This is the body of a two-finger gripper for a robot's arm; 120 are made a year. It bolts to a flange with four M5 threads on a 31.5 mm circle, whose face is the datum and whose 20 mm pilot stands 2.5 mm proud. Each finger hangs on two links, 23.6 mm wide, that turn on 5 mm pins 20 mm out and 37 mm down, and 36 mm out and 23 mm down, mirrored for the other finger. The links swing from 12° inward to 75° outward. A 16 mm plunger with flats 12 mm apart comes down through the middle to work them, and the screw that drives it tries to turn it with about 1 N·m. A pin carries up to 5 kN when the fingers grip hard near full opening. Sand and water get in.

The pins want support on both sides of the links, so the palm is a fork: a 10 mm top plate and two cheeks 24 mm apart, which leaves the links 0.4 mm. The gap is open below and at both ends for their swing, and sand falls out.

The cheeks are 7 mm thick, and 9 mm round the outer pins. With 5 kN shared by two cheeks, a hole sees at most 2,500/(5 × 7) = 71 MPa, which 6061 takes well. The holes are reamed in line at 4.97 mm, so the pins press in and stay.

A slot 12.1 mm wide in the top plate holds the plunger by its flats and stops it turning. The plunger's round part can't pass it, so the floor of the pilot's seat also stops the fingers when open.

Four M5 screws go up from inside the gap, with 5 mm of plate under their heads. The 9.5 mm bores for the heads run on down the cheeks' inner faces and leave 3.1 mm of the 7 there. A finger's two pins, 21 mm apart, bend these walls with about 5,000 × 21 = 105,000 N·mm. Two walls of 3.1 × 45 mm have 2 × 3.1 × 45²/6 = 2,090 mm³, so they see about 50 MPa, which 6061 takes too. The outline and the bosses are machined from both cheeks, the pin holes from one side through both, the pilot's seat and the slot from the top, and the gap and the screws' bores from below.

The model, in FreeCAD:

```python
"""Palm."""

import math
import FreeCAD as App
import Part
from FreeCAD import Vector

CLEAR = {2: 2.4, 2.5: 2.9, 3: 3.4, 4: 4.5, 5: 5.5, 6: 6.6, 8: 9}
HEAD_BORE = {3: 6, 4: 8, 5: 9.5, 6: 11}
LEAD_IN = 0.5
PRESS = 0.03
PILOT_H = 2.5
TOOL_PCD = 31.5
TOOL_PILOT = 20
INNER_PIVOT = (20, -37)
OUTER_PIVOT = (36, -23)
PIN_D = 5
PALM_T, PALM_GAP, PALM_TOP, PALM_BOSS, PALM_SEAM = 38, 24, 10, 2, (9, 1)
KNUCKLE_T = 12
PLUNGER_D = 16
Y = Vector(0, 1, 0)
Z = Vector(0, 0, 1)


def polar(radius, angle):
    return radius * math.cos(math.radians(angle)), radius * math.sin(math.radians(angle))


def ring(pcd, count, start=0):
    return [polar(pcd / 2, start + 360 * k / count) for k in range(count)]


def level(spots, z=0):
    """Spots of a pattern at the height z."""
    return [Vector(x, y, z) for x, y in spots]


def drill(shape, spots, way, d, depth):
    """Holes from the spots inward; way points out of the face."""
    return shape.cut([Part.makeCylinder(d / 2, depth, spot, way * -1) for spot in spots])


def counterbore(shape, spots, way, size, depth, seat):
    shape = drill(shape, spots, way, CLEAR[size], depth)
    return drill(shape, spots, way, HEAD_BORE[size], seat)


def seat(shape, spot, way, d, depth):
    """A bore with its lead-in."""
    shape = drill(shape, [spot], way, d, depth)
    return shape.cut(Part.makeCone(d / 2, d / 2 + LEAD_IN, LEAD_IN, spot - way * LEAD_IN, way))


pivots = [(side * x, z) for side in (-1, 1) for x, z in (INNER_PIVOT, OUTER_PIVOT)]

outline = [(-45, 0), (-45, -34), (-36, -56), (-10, -56), (-6, -45), (6, -45), (10, -56), (36, -56), (45, -34), (45, 0)]
wire = Part.makePolygon([Vector(x, -PALM_T / 2, z) for x, z in outline + outline[:1]])
palm = Part.Face(wire).extrude(Y * PALM_T)
palm = palm.makeFillet(11, [e for e in palm.Edges if e.BoundBox.YLength > 1 and abs(e.CenterOfMass.x) > 30])
palm = palm.makeFillet(4.5, [e for e in palm.Edges if e.BoundBox.YLength > 1 and abs(e.CenterOfMass.x) < 11])

boss_t = PALM_T + 2 * PALM_BOSS
bosses = [Part.makeCylinder(13, boss_t, Vector(side * 30, -boss_t / 2, -20), Y) for side in (-1, 1)]
palm = palm.multiFuse(bosses).removeSplitter()

for y in (-PALM_T / 2, PALM_T / 2):  # the seam between the two lobes
    corner = Vector(-PALM_SEAM[0] / 2, y - PALM_SEAM[1], -60)
    palm = palm.cut(Part.makeBox(PALM_SEAM[0], 2 * PALM_SEAM[1], 60, corner))
palm = palm.cut(Part.makeBox(100, PALM_GAP, 60, Vector(-50, -PALM_GAP / 2, -PALM_TOP - 60)))
palm = seat(palm, Vector(0, 0, 0), Z, TOOL_PILOT, PILOT_H + 0.3)

# guides the plunger's flats
width, depth = PLUNGER_D + 1, KNUCKLE_T + 0.1
guide = Part.makeBox(width, depth, PALM_TOP, Vector(-width / 2, -depth / 2, -PALM_TOP))
guide = guide.makeFillet(3.2, [e for e in guide.Edges if e.BoundBox.ZLength > 1])
palm = palm.cut(guide)

palm = counterbore(palm, level(ring(TOOL_PCD, 4, 45), -60), Z * -1, 5, 60, 60 - PALM_TOP + 5)
palm = drill(palm, [Vector(x, PALM_T, z) for x, z in pivots], Y, PIN_D - PRESS, 2 * PALM_T)

result = palm.removeSplitter()
Part.show(result)
```
